This floor spans a drone's fuselage under the wing and carries its electronics and payload.

- Datum: centreline, at the front bulkhead's rear face; y aft.
- Bulkheads: faces at y 0 and 295, both 3 mm thick, with slots for 20 mm tabs at x ±45.
- Skin: outer half width 118 mm in front, 116 in the middle, 112 behind; 1.15 mm thick.
- A removable tray is screwed up from below by four M4 screws, on 136 × 170 mm about y 147. Its electronics stand up through the floor and fill 112 × 197 mm.
- Bundles of power leads rise past the tray at about x ±94.
- Load: 110 N downward on the four screws in a hard landing.
- Sheltered bay, -10 to 45 °C; 60 a year.

Most of this floor has to be open: the electronics come up through the middle and the leads at the sides. What is left is a frame that carries four screws. I cut it by laser from 3 mm birch plywood, with tabs that lock it into both bulkheads.

The middle window is 118 × 204 mm, a few millimetres clear of the electronics all round. Beside it runs a strip 23 mm wide with the screw points. They are 5.6 mm holes for M4 tee nuts, whose 15 mm flanges lie on top. The tray pulls them down onto the wood, at about 28 N each.

Three openings of 24 × 76 mm along each side pass the leads, with 16 mm bridges between. The bridges tie the strip to the outer edge, which follows the skin and is bonded to it. That rim is only about 5 mm wide at the rear, so it relies on this bond.

CAD program (build123d, mm):

```python
"""Centre floor. Here y = 0 lies 145 mm aft of the front bulkhead's rear face, and z = 0 is the underside."""

import math
from build123d import *

BOND = 0.15  # glue line
PLY = 3
TAB = 20
FIT = 0.2  # play of the tee nuts' barrels in their holes
TEE_BARREL = 5.4
NOSE_Y, TAIL_Y = -824, 1236
BODY_ROWS = [  # y, half width, belly, crown, fullness above and below
    (NOSE_Y, 0, 292, 292, 2, 2),
    (-800, 32, 262, 326, 2, 2),
    (-740, 63, 235, 366, 2.1, 2.1),
    (-620, 97, 202, 412, 2.4, 2.3),
    (-450, 112, 178, 431, 2.8, 2.5),
    (-200, 118, 164, 433, 3.2, 2.6),
    (150, 112, 164, 422, 3.2, 2.6),
    (550, 92, 183, 394, 2.9, 2.5),
    (950, 72, 217, 373, 2.4, 2.3),
    (TAIL_Y, 55, 256, 366, 2, 2),
]
BODY_WALL, BODY_DRAFT = 1.15, 1.5
LINING = BODY_WALL + BOND  # frames lie this far under the outer face
HATCH_FRAME_Y = -148
WING_FRAME_Y = 150
CENTRE_FLOOR_Z = 300
FLOOR_TABS = 45
TRAY_Y = 2
TRAY_WINDOW = (118, 204)
TRAY_SCREWS = (136, 170)
LEAD_WINDOW_X = 94
CUT = Mode.SUBTRACT
X = Vector(1, 0, 0)
Z = Vector(0, 0, 1)


def spline(points):
    return Edge.make_spline([Vector(p) for p in points], parameters=list(range(len(points))))


def across(p):
    """The point or direction on the right-hand side."""
    return Vector(-Vector(p).X, Vector(p).Y, Vector(p).Z)


def fair_curve(xs, ys):
    """The natural cubic spline through the points, as a function."""
    h = [b - a for a, b in zip(xs, xs[1:])]
    slope = [(b - a) / d for a, b, d in zip(ys, ys[1:], h)]
    m = [0.0] * len(xs)
    for _ in range(40):
        for k in range(1, len(h)):
            m[k] = (6 * (slope[k] - slope[k - 1]) - h[k - 1] * m[k - 1] - h[k] * m[k + 1]) / (2 * (h[k - 1] + h[k]))

    def value(x):
        k = min(max(sum(x > v for v in xs) - 1, 0), len(h) - 1)
        t = x - xs[k]
        return ys[k] + t * (slope[k] - h[k] * (2 * m[k] + m[k + 1]) / 6) + t * t * m[k] / 2 + t**3 * (m[k + 1] - m[k]) / (6 * h[k])
    return value


BODY_LINES = [fair_curve([math.sqrt(r[0] - NOSE_Y) for r in BODY_ROWS], [r[k] for r in BODY_ROWS]) for k in range(1, 6)]


def station(y, inset=0.0):
    """Half width, middle height, half height and fullness of the fuselage at y, inset under its face."""
    here, on = ([line(math.sqrt(v - NOSE_Y)) for line in BODY_LINES] for v in (y, y + 0.01))
    w, low, top = (here[k] + way * inset * math.hypot(1, (on[k] - here[k]) / 0.01) for k, way in enumerate((-1, 1, -1)))
    return w, (low + top) / 2, (top - low) / 2, max(here[3], 2), max(here[4], 2)


def to_skin(start, way, inset=0.0):
    """Where a line from inside the fuselage meets its skin."""
    near, far = 0.0, 300.0
    for _ in range(30):
        p = Vector(start) + Vector(way) * ((near + far) / 2)
        w, mid, h, above, below = station(p.Y, inset)
        n = above if p.Z > mid else below
        inside = abs(p.X / w) ** n + abs((p.Z - mid) / (h - abs(p.X) * math.tan(math.radians(BODY_DRAFT)))) ** n < 1
        near, far = ((near + far) / 2, far) if inside else (near, (near + far) / 2)
    return p


def floor_outline(y0, y1, z):
    """A floor between two bulkheads, out to the skin, with its tabs."""
    ys = [y0 + (y1 - y0) * k / 8 for k in range(9)]
    edge = [(min(to_skin((0, y, h), X, LINING).X for h in (z, z + PLY)), y, 0) for y in ys]
    other = [across(p) for p in edge]
    with BuildSketch() as s:
        add(Face(Wire([spline(edge), Edge.make_line(edge[-1], other[-1]), spline(other[::-1]), Edge.make_line(other[0], edge[0])])))
        with Locations(*[(x, y) for x in (-FLOOR_TABS, FLOOR_TABS) for y in (y0, y1)]):
            Rectangle(TAB, 2 * PLY)
    return s.sketch


with BuildPart() as p:
    with BuildSketch():
        add(floor_outline(HATCH_FRAME_Y + PLY, WING_FRAME_Y, CENTRE_FLOOR_Z))
        with Locations((0, TRAY_Y)):
            RectangleRounded(*TRAY_WINDOW, 6, mode=CUT)
            with GridLocations(*TRAY_SCREWS, 2, 2):
                Circle((TEE_BARREL + FIT) / 2, mode=CUT)
            with GridLocations(2 * LEAD_WINDOW_X, 92, 2, 3):
                RectangleRounded(24, 76, 8, mode=CUT)
    extrude(amount=PLY, dir=Z)

result = p.part
```
